This upright closes the free side of a cupboard's right door, 30 mm thick. Widths run from the rails' shoulder line, heights from the door's bottom edge, depths from its face. Towards the panel, rail mouldings end 24 mm out, in 45° mitres whose tips lie at heights 90, 576, 836.6 and 1,313 mm, and the panel's 7.5 mm edge reaches in to 15 mm, 13.25 mm deep. Rail tenons, 24 × 7.8 mm, lie 13.1 mm deep at heights 28–60, 608–634, 655–725, 746–772, 1,388–1,458 and 1,500–1,526. The other way, the left door's body ends at 43.25 mm; its face ends at 54 mm, with a 12.2 mm deep step between, which must be covered. A 64 × 80 mm lock sits behind, reaching 40 mm out; its key (7 mm shank, 4 mm bit reaching 13 mm down) turns 14 mm out at height 895. The lock's four 3 × 20 mm screws stand 17 mm to each side of the key, 21 mm below and 48 mm above it. In front, an 18 × 66 mm escutcheon takes two 1.5 × 12 mm brads, 18 mm above and 26 mm below the key. The arched top falls from 1,578 to 1,563 mm; top and bottom lap the frame by 12 mm. It takes 250 N downwards. Forty a year.

Stiffness along the length and clean joints matter here, so it is a straight-grained pine board, CNC routed and painted. The face is 76 mm wide: 24 mm of moulding on the panel side and 52 mm beyond the shoulder line.

The body stops at 40.75 mm, which leaves 2.5 mm to the left door. A lip 12 mm thick carries on and covers 8.75 mm of that door's step. The back is still 64.75 mm wide, just enough for the lock.

Mortises are 8 mm wide and 25 mm deep with round ends, as the cutter leaves them. Five 8 mm peg holes cross the wider ones; the 26 mm tenons get none and stay dry, so the wide rails can move. The panel groove is 12 mm deep, giving the panel 3 mm to swell.

The keyhole is 9 mm round with a 7 mm slot reaching 15 mm down, so the key passes without touching wood. Pilot holes take the lock's four screws.

The model, in FreeCAD:

```python
"""Right meeting stile."""

from math import copysign, cos, radians, sin, sqrt

import FreeCAD as App
import Part
from FreeCAD import Vector

OPENING = 460
THICK = 30
CORNICE_LEVEL = 1758
CORNICE_H = 72
HEAD = CORNICE_LEVEL + CORNICE_H
DOOR_EDGE, DOOR_BOTTOM, DOOR_TOP = 472, 262, 1708
LIP = 12
GAP = 2.5
LAP = DOOR_EDGE - OPENING
RIGHT_SEAM = 10  # the meeting edge, left of the middle
DOOR_MID, SIGHT, BAND = 232, 166, 24  # middle of the panels, half their visible width, width of their moulding
SHOULDER = SIGHT + BAND
LOWER, UPPER = (352, 838), (1068, 1575)  # heights at which each panel's two borders start
GROOVE = 12
GROOVE_FRONT = 13
CORNER_R = 3.5  # inside corners of routed outlines
DOOR_ARCH = [(230, 40), (440, -20), (30, -40), (440, -20), (230, 40)]
SCROLL = [15, (0, 80), (68, -145), (58, 100), (0, -85), 17, (0, 100), (38, -96), (44, 46)]
PANEL_MOULD = [("flat", 5), ("round", 4), ("flat", 5), ("cove", 3), ("flat", 7), ("step", 2)]
EDGE_MOULD = [("round", 6), ("flat", 6), ("step", 2)]
SEAM_MOULD = [("round", 4), ("flat", 1), ("step", 1)]
MORTISE = 8
TENON = 24
PEG_D, PEG_IN, PEG_PITCH = 8, 11, 40
GLUED, STUB = 70, 26  # no glued tenon is wider; further out a wide rail has dry stubs, which keep the faces flush and let it move
LOWER_TENONS = {"bottom": [(290, 322)], "middle": [(870, 870 + STUB), (917, 917 + GLUED), (1008, 1008 + STUB)]}
MEETING_TENONS = {**LOWER_TENONS, "top": [(1650, 1650 + GLUED), (1762, 1762 + STUB)]}
SCREWS = {"case": (4, 35), "trim": (4, 45), "plinth": (4, 25), "lock": (3, 20), "catch": (3, 16), "wall": (5, 80)}  # diameter, length
PILOT = {3: 2, 4: 2.8}
KEY_X, KEY_Z, KEY_D = 28, 1157, 7
ESCUTCHEON, ESCUTCHEON_DROP, BRAD, BRAD_PITCH, BRAD_PILOT = (18, 66, 1.5), 4, (1.5, 12), 44, 1.2
BIT_R = 13
CASE_Y = (-15.5, 42.5)
FLANGE = 11
LOCK_SHEET = 1.5


def trace(moves, inset=0):
    """The steps (dx, dy) of a curve that sets out along +x; inset moves a smooth one to its right."""
    heading, steps = 0, []
    for move in moves:
        if isinstance(move, tuple):
            radius, turn = move
            length = 2 * (radius + copysign(inset, turn)) * sin(radians(abs(turn) / 2))
        else:
            length, turn = move, 0
        way = radians(heading + turn / 2)
        steps.append((length * cos(way), length * sin(way)))
        heading += turn
    return steps


def door_outline(inset, z):
    """Round the pair of doors, clockwise."""
    half, bottom, top = DOOR_EDGE - inset, DOOR_BOTTOM + inset, DOOR_TOP - inset
    span = sum(dx for dx, dy in trace(DOOR_ARCH))
    start = Vector(-span / 2, top, z)
    arcs = []
    end = start
    # each arc in two halves, for the point in its middle
    steps = trace([(radius, turn / 2) for radius, turn in DOOR_ARCH for _ in range(2)], inset)
    for first, second in zip(steps[::2], steps[1::2]):
        middle = end + Vector(*first, 0)
        after = middle + Vector(*second, 0)
        arcs.append(Part.Arc(end, middle, after).toShape())
        end = after
    sides = Part.makePolygon(
        [end, Vector(half, top, z), Vector(half, bottom, z), Vector(-half, bottom, z), Vector(-half, top, z), start]
    )
    return Part.Face(Part.Wire(arcs + sides.Edges))


def door_slab():
    """Both doors as one, with the moulded lip; stiles and rails are trimmed to it."""
    edge_round, edge_flat, edge_step = (size for kind, size in EDGE_MOULD)
    lip = door_outline(0, -LIP).extrude(Vector(0, 0, LIP - edge_step))
    front = max(lip.Faces, key=lambda face: face.CenterOfMass.z)
    lip = lip.makeFillet(edge_round, front.Edges)
    raised = door_outline(edge_round + edge_flat, -edge_step).extrude(Vector(0, 0, edge_step))
    body = door_outline(LAP + GAP, -THICK).extrude(Vector(0, 0, THICK - LIP))  # what enters the frame
    return lip.fuse(raised).fuse(body)


def moulding(mould, x, way):
    """What a moulding takes off the upright edge at x; way points into the wood."""
    d, z = 0, -sum(size for kind, size in mould if kind != "flat")
    start, here = Vector(x - way * 5, 0, z), Vector(x, 0, z)
    edges = [Part.LineSegment(start, here).toShape()]
    for kind, size in mould:
        end_d, end_z = d + size * (kind != "step"), z + size * (kind != "flat")
        end = Vector(x + way * end_d, 0, end_z)
        bulge = size * sqrt(0.5)
        if kind == "round":
            edge = Part.Arc(here, Vector(x + way * (end_d - bulge), 0, z + bulge), end)
        elif kind == "cove":
            edge = Part.Arc(here, Vector(x + way * (d + bulge), 0, end_z - bulge), end)
        else:
            edge = Part.LineSegment(here, end)
        edges.append(edge.toShape())
        d, z, here = end_d, end_z, end
    edges += Part.makePolygon([here, Vector(x + way * d, 0, 1), Vector(x - way * 5, 0, 1), start]).Edges
    return Part.Face(Part.Wire(edges)).extrude(Vector(0, HEAD, 0))


def slot(a, b, width, depth):
    """A round-ended slot; a and b are the centres of its ends, depth is a vector."""
    along = (b - a).normalize() * (width / 2)
    side = along.cross(Vector(depth).normalize())
    outline = Part.Wire([
        Part.Arc(a + side, a - along, a - side).toShape(),
        Part.LineSegment(a - side, b - side).toShape(),
        Part.Arc(b - side, b + along, b + side).toShape(),
        Part.LineSegment(b + side, a + side).toShape(),
    ])
    return Part.Face(outline).extrude(depth)


def pegs(spans):
    """Heights of the pegs: two in a wide tenon, one in a narrow one, none in a stub."""
    return [(a + b) / 2 + k * PEG_PITCH / 2 for a, b in spans if b - a > STUB for k in ((-1, 1) if b - a == GLUED else (0,))]


MEETING_W = DOOR_MID - SHOULDER + RIGHT_SEAM  # of the flat face
MEETING_BODY = DOOR_MID - SHOULDER - GAP / 2

# the origin is on the line of the rails' shoulders, at the bottom of the door
scroll_rise = sum(dy for dx, dy in trace(SCROLL))
ends = [h - DOOR_BOTTOM for h in (*LOWER, UPPER[0] - scroll_rise, UPPER[1])]
strips = [p for a, b in (ends[:2], ends[2:]) for p in ((0, a - BAND), (BAND, a), (BAND, b), (0, b + BAND))]
outline = [(0, -1), *strips, (0, HEAD), (-MEETING_W, HEAD), (-MEETING_W, -1), (0, -1)]
stile = Part.Face(Part.makePolygon([Vector(x, y, 0) for x, y in outline])).extrude(Vector(0, 0, -THICK))
corners = [
    edge
    for edge in stile.Edges
    if edge.BoundBox.ZLength > THICK / 2 and abs(edge.CenterOfMass.x) < 1 and 0 < edge.CenterOfMass.y < HEAD - 1
]
stile = stile.makeFillet(CORNER_R, corners)
stile = stile.common(door_slab().translated(Vector(SHOULDER - DOOR_MID, -DOOR_BOTTOM, 0)))
stile = stile.cut(moulding(PANEL_MOULD, BAND, -1))
stile = stile.cut(Part.makeBox(2 * GROOVE, HEAD, MORTISE, Vector(BAND - GROOVE, 0, -GROOVE_FRONT - MORTISE)))

# round-ended mortises that run from the shoulder at x = 0
spans = [span for tenons in MEETING_TENONS.values() for span in tenons]
mortise_z = -GROOVE_FRONT - MORTISE / 2
for a, b in spans:
    stile = stile.cut(
        slot(
            Vector(0, a - DOOR_BOTTOM, mortise_z),
            Vector(0, b - DOOR_BOTTOM, mortise_z),
            MORTISE,
            Vector(-(TENON + 1), 0, 0),
        )
    )
for y in pegs(spans):
    stile = stile.cut(Part.makeCylinder(PEG_D / 2, THICK, Vector(-PEG_IN, y - DOOR_BOTTOM, -THICK)))

# rebate over the left door
stile = stile.cut(Part.makeBox(BAND, HEAD, THICK, Vector(-MEETING_BODY - BAND, 0, -LIP - THICK)))
stile = stile.cut(moulding(SEAM_MOULD, -MEETING_W, 1))

# keyhole
key_x, key_y = KEY_X - (DOOR_MID - SHOULDER), KEY_Z - DOOR_BOTTOM
bit = BIT_R + 2
stile = stile.cut(Part.makeCylinder((KEY_D + 2) / 2, THICK, Vector(key_x, key_y, -THICK)))
stile = stile.cut(
    slot(
        Vector(key_x, key_y - bit + KEY_D / 2, 0),
        Vector(key_x, key_y - KEY_D / 2, 0),
        KEY_D,
        Vector(0, 0, -THICK),
    )
)

# pilot holes for the lock's screws, from the back
screw_d, screw_length = SCREWS["lock"]
for x in (-17, 17):
    for y in (CASE_Y[0] - FLANGE / 2, CASE_Y[1] + FLANGE / 2):
        stile = stile.cut(
            Part.makeCylinder(
                PILOT[screw_d] / 2, screw_length + 1, Vector(key_x + x, key_y + y, -THICK - LOCK_SHEET)
            )
        )

# pilot holes for the escutcheon's brads
for y in (-1, 1):
    stile = stile.cut(
        Part.makeCylinder(
            BRAD_PILOT / 2,
            BRAD[1] - 2,
            Vector(key_x, key_y + y * BRAD_PITCH / 2 - ESCUTCHEON_DROP, ESCUTCHEON[2]),
            Vector(0, 0, -1),
        )
    )

result = stile.removeSplitter()
Part.show(result)
```
